- Forms the floor of a rolling cabinet and joins its four posts to four casters. Datum: centre of the underside; x is width, y depth, z up.
- Posts: outer faces at x ±436 and y ±176, outer corner radius 19 mm. M6 nuts sit 28 mm in from each outer face, at z 12 and 41.
- Casters: centred at x ±389, y ±140. Four M6 bolts each, on a 48 x 48 mm pattern, pass up into nuts above the floor.
- Welded to the floor, to spread the caster loads: under it, a steel pad 66 x 74 x 4 mm on each caster's centre, which reaches under the long rim; on top, at x ±389, two channels of 1.5 mm steel, 72 mm wide and 20 mm high, which run from front to rear and hold the caster nuts.
- Side sheets take 3.2 mm rivets at y ±112, z 41; the back takes them at x ±30 and ±220, z 41.
- An M6 earth stud stands on the rear at x 320, z 19.
- The doors' lower edge sweeps at z 51.5.
- Load: 1,050 N in all, up to 525 N on one caster when the floor is uneven.
- Dry laboratory; people pass the corners. 1,000 a year.

The pan has to clamp each post on two faces and bring its load to a caster close by. I fold it from 1.2 mm DC01, laser cut, and powder coat it after welding.

The rims are 49 mm high. That puts their edge 8 mm above the centres of the upper screws, and still under the doors. Two rows 29 mm apart stop a post from pivoting.

Corners would normally need welding and grinding. Here the short rims run on round the corners and end behind the long rims, so the corner screws clamp both layers. The wings are rounded before the rims are folded. Their inside radius is 17.5 mm, tighter than the post's 19 mm, so the post seats on its flats and not on the round.

The screw holes are slots, 8 x 6.6 mm, to take up scatter in the bends and paint. Round 6.6 mm holes pass the caster bolts and the earth stud.

CAD program (build123d, mm):

```python
"""Base pan."""

from build123d import *

HALF_W, HALF_D, CORNER_R = 436, 176, 19
FLAT_X, FLAT_Y = HALF_W - CORNER_R, HALF_D - CORNER_R
M6_CLEAR = 6.6
RIVET_HOLE = 3.5
CASTER_X = 389
CASTER_Y = 140
BOLT_GRID = (48, 48, 2, 2)
DOOR_W = 395
GAP = 2.5
JAMB_X = DOOR_W + 1.5 * GAP
PAN_T = 1.2
BASE_H = 49
RIM_END_R = 3
RIM_STEP = PAN_T + 0.1  # the long rims lap over the wings of the short ones
RIM_Y = HALF_D + RIM_STEP
SCREW_IN, SCREW_EDGE = 28, 8
SCREW_SLOT = 8  # takes up the scatter of bends and paint
SCREW_X, SCREW_Y = HALF_W - SCREW_IN, HALF_D - SCREW_IN
BASE_ROWS = (12, BASE_H - SCREW_EDGE)
EARTH_X, EARTH_H = 320, 19  # weld stud M6 in the rear rim
POST_T = 1.5
INSIDE_R = CORNER_R - POST_T  # of posts and rims alike, so that a post seats on its flats
RIM_RIVET_Y = 112
RIM_RIVET_X = (30, 220)
LOW = (Align.CENTER, Align.CENTER, Align.MIN)


def strip(points, t, round_at=None):
    """Section of folded sheet. The metal lies left of the points; inside radii are t."""
    with BuildSketch() as section:
        with BuildLine():
            Polyline(*points)
            offset(amount=t, side=Side.LEFT, kind=Kind.INTERSECTION)
        make_face()
        for a, b, c in zip(points, points[1:], points[2:]):
            turns_left = (Vector(b) - Vector(a)).cross(Vector(c) - Vector(b)).Z > 0
            outer = CORNER_R if b == round_at else 2 * t
            near, far = section.vertices().sort_by_distance(Vector(b))[:2]
            for corner, radius in zip((near, far) if turns_left else (far, near), (outer, outer - t)):
                fillet(section.vertices().sort_by_distance(corner)[0], radius)
    return section.sketch


def channel(half_width, height, t):
    return strip([(-half_width, height), (-half_width, 0), (half_width, 0), (half_width, height)], t)


def pan(height, rows):
    """The short rims run on as wings round the corners, and end behind the long rims, under the corner screws."""
    with BuildPart() as p:
        with BuildSketch(Plane.XY.offset(PAN_T + 0.2)):
            RectangleRounded(2 * (HALF_W + PAN_T), 2 * (HALF_D + PAN_T), INSIDE_R + PAN_T)
            RectangleRounded(2 * HALF_W, 2 * HALF_D, INSIDE_R, mode=Mode.SUBTRACT)
            Rectangle(2 * JAMB_X, 2 * HALF_W, mode=Mode.SUBTRACT)
        extrude(amount=height - PAN_T - 0.2)
        for x, y in ((FLAT_X + 0.5, HALF_W), (2 * HALF_W, FLAT_Y)):  # the wings clear the folds of the floor
            Box(2 * x, 2 * y, 2 * PAN_T, align=LOW, mode=Mode.SUBTRACT)
        with BuildSketch():
            RectangleRounded(2 * (HALF_W - PAN_T), 2 * (RIM_Y - PAN_T), CORNER_R - PAN_T)
        extrude(amount=PAN_T)
        for plane, half, flat in ((Plane.XZ, HALF_W, FLAT_Y - 2 * PAN_T), (Plane.YZ, RIM_Y, FLAT_X)):
            with BuildSketch(plane):
                add(channel(half + PAN_T, height, PAN_T))
            extrude(amount=flat, both=True)
        fillet([e for e in p.edges().filter_by(Axis.Y).group_by(Axis.Z)[-1] if abs(e.center().Y) > RIM_Y], RIM_END_R)
        for plane, across in ((Plane.XZ, SCREW_X), (Plane.YZ, SCREW_Y)):
            with BuildSketch(plane):
                with Locations([(s * across, z) for s in (1, -1) for z in rows]):
                    SlotOverall(SCREW_SLOT, M6_CLEAR)
            extrude(amount=2 * HALF_W, both=True, mode=Mode.SUBTRACT)
        with BuildSketch(Plane.YZ):
            with Locations([(s * RIM_RIVET_Y, rows[1]) for s in (1, -1)]):
                Circle(RIVET_HOLE / 2)
        extrude(amount=2 * HALF_W, both=True, mode=Mode.SUBTRACT)
        with BuildSketch(Plane.XZ):
            with Locations([(s * x, rows[1]) for s in (1, -1) for x in RIM_RIVET_X]):
                Circle(RIVET_HOLE / 2)
        extrude(amount=-2 * HALF_D, mode=Mode.SUBTRACT)
    return p.part


with BuildPart() as p:
    add(pan(BASE_H, BASE_ROWS))
    with BuildSketch(Plane.XZ):
        with Locations((EARTH_X, EARTH_H)):
            Circle(M6_CLEAR / 2)
    extrude(amount=-2 * HALF_D, mode=Mode.SUBTRACT)
    with GridLocations(2 * CASTER_X, 2 * CASTER_Y, 2, 2), GridLocations(*BOLT_GRID):
        Hole(M6_CLEAR / 2)

result = p.part
```
